The emergency cord of a ceiling lift ends in a red triangular pull, a flat ABS frame 5 mm thick. Its window should be shut from behind so that nothing catches in it. That is this part's whole job.

Measure down from the frame's top reference point. The window's apex is at 17.6 mm and its base at 84 mm, and the base is 71 mm wide, all taken to sharp corners. The corners are rounded to 3 mm, so the opening itself starts at 21 mm. The frame's border is 8 mm wide under the window and about 10 mm at the sides. A 4 mm hole for the cord has its centre at 11 mm and must stay open at the back.

The panel carries no load. People pull on the frame, sometimes hard, and the pull swings against walls and hands. It hangs at head height in a clinic and is wiped clean. One per lift, 300 a year.

With no load to carry, the panel only has to cover the window, stay on and weigh little. I cut it by laser from 1 mm ABS sheet, which glues well to a frame of the same plastic. White makes the red border stand out.

The outline is the window's own triangle with sharp corners, grown by 3 mm all round. That overlap is the glue line, and it is wider at the window's rounded corners. Below the window it leaves 5 mm of the frame's border free, so the panel's edge stays back from where fingers grip.

At the apex the overlap brings the panel up to 14.6 mm below the reference point. The cord's hole ends at 13 mm, so 1.6 mm stays clear between them. A wider overlap would soon run into the cord.

Growing the triangle evenly also rounds its corners to 3 mm, which leaves no sharp point to lift or scratch. The finished piece is about 77 mm wide and 72 mm high.

The model, in FreeCAD:

```python
"""Pull panel. Shuts the triangle from behind."""

import FreeCAD as App
import Part
from FreeCAD import Vector

PULL_SIDE = 95
PULL_H = 92
PULL_RIM = 8
PULL_PANEL_T = 1


def both_halves(half):
    """A path and, after it, its mirror image."""
    return [*half, *[(-p[0], *p[1:]) for p in reversed(half)]]


PULL_WINDOW = [(0, -2.2 * PULL_RIM), *both_halves([(2 * PULL_RIM - PULL_SIDE / 2 - 4, PULL_RIM - PULL_H)])]

points = [Vector(x, 0, z) for x, z in PULL_WINDOW]
window = Part.Face(Part.makePolygon(points + points[:1]))
panel = window.makeOffset2D(PULL_RIM / 2 - 1).extrude(Vector(0, -PULL_PANEL_T, 0))

result = panel
Part.show(result)
```
